When a plate sealer's drawer is out, its opening leads to a platen at 190 °C. This part rides on the drawer behind the plate and closes that opening. Datum: tray's top, plate's centre; y rearward, z up, in mm.

- Tray lugs: inner faces x ±69.5, outer ±71, y 65.5 to 78.5, up to z 23.5; M4 threads at y 72, z 17, screwed from inside.
- Drawer out: case walls at x ±79 cover y 70 to 92. A bar ends at y 71, underside z 56.5; a screen starts at y 85, underside z 57.5. The platen starts at y 92, underside z 59.
- On the way in, the door passes under screen and platen, and past screw ends at x −76.7, z 43.
- Drawer shut: a switch starts at y 88.
- No gap may admit a 12 mm test finger.
- Wiped with ethanol.
- 1,000 a year.

The door stands about 10 mm from a 190 °C platen, so it is sheet steel, which heat there does not soften. It is laser cut from 1.52 mm DC01, folded and powder coated.

The panel stands at y 81 to 82.5. That is between the case walls with the drawer out, and 5.5 mm short of the switch with it shut.

It rises from the tray to z 54.5. This leaves 2 mm to the height of the bar and 3 mm to the screen, and it passes 4.5 mm under the platen.

Above z 28 the panel widens to x ±75. The 4 mm left at each wall is well below the finger's 12 mm, and the door still misses the screw ends by 1.7 mm. Lower down it is narrower, because there its edges fold forward into two ears that lie inside the lugs. The gap beside the lugs is 8 mm.

The ears end at z 26, so a 2 mm slit separates each bend from the wing above. Each has a 4.5 mm hole for its M4 screw.

Ears exactly as wide outside as the space between the lugs would leave nothing for the coat, about 0.08 mm on each face, or for the tolerance of the folds, so the door would jam or scrape. Each ear therefore stands 0.5 mm inside its lug, at x ±69.0 outside. The coats of ear and lug take 0.16 mm of this and leave 0.34 mm for the folds; the screws then draw the lugs against the ears.

The model, in FreeCAD:

```python
"""Safety door; y = 0 is the panel's front face, 81 behind the plate's centre."""

import FreeCAD as App
import Part
from FreeCAD import Vector
import math

T_PANEL = 1.52
LUG_X, LUG_AT, SAFETY_Y, SAFETY_H = 71, (72, 17), 81, 54.5
SAFETY_X, SAFETY_WING_Z = 75, 28  # leaves 4 to each case wall
EAR_PLAY = 0.5  # between each ear and its lug, for the coat and the folds
CLEAR = {3: 3.4, 4: 4.5, 5: 5.5}
FORE = Vector(0, -1, 0)
SIDES = (1, -1)


def block(xs, ys, zs):
    return Part.makeBox(xs[1] - xs[0], ys[1] - ys[0], zs[1] - zs[0], Vector(xs[0], ys[0], zs[0]))


def flange(corner, out, up, length, height, t, r=None):
    """A square bend and its leg; corner is the middle of the outer edge, as if it were sharp."""
    r = r or t
    axis = out.cross(up)
    start = corner - axis * (length / 2)

    def p(x, y):
        return start + out * x + up * y

    def bend(radius):
        """The middle of a bend's arc."""
        d = radius * math.sqrt(0.5)
        return p(-r - t + d, r + t - d)

    section = Part.Wire([
        Part.LineSegment(p(-t, r + t), p(-t, height)).toShape(),
        Part.LineSegment(p(-t, height), p(0, height)).toShape(),
        Part.LineSegment(p(0, height), p(0, r + t)).toShape(),
        Part.Arc(p(0, r + t), bend(r + t), p(-r - t, 0)).toShape(),
        Part.LineSegment(p(-r - t, 0), p(-r - t, t)).toShape(),
        Part.Arc(p(-r - t, t), bend(r), p(-t, r + t)).toShape(),
    ])
    return Part.Face(section).extrude(axis * length)


t, ear = T_PANEL, LUG_X - T_PANEL - EAR_PLAY
door = block((2 * t - ear, ear - 2 * t), (0, t), (0, SAFETY_WING_Z))
door = door.fuse(block((-SAFETY_X, SAFETY_X), (0, t), (SAFETY_WING_Z, SAFETY_H))).removeSplitter()
corners = [e for e in door.Edges if abs(e.Length - t) < 1e-6 and abs(e.CenterOfMass.x) > ear]
door = door.makeFillet(2, corners)
for s in SIDES:
    out = Vector(s, 0, 0)
    door = door.fuse(flange(Vector(s * ear, t, LUG_AT[1] - 2), out, FORE, 22, 18, t)).removeSplitter()
    hole_at = Vector(s * ear, LUG_AT[0] - SAFETY_Y, LUG_AT[1])
    door = door.cut(Part.makeCylinder(CLEAR[4] / 2, t, hole_at, -out))

result = door
Part.show(result)
```
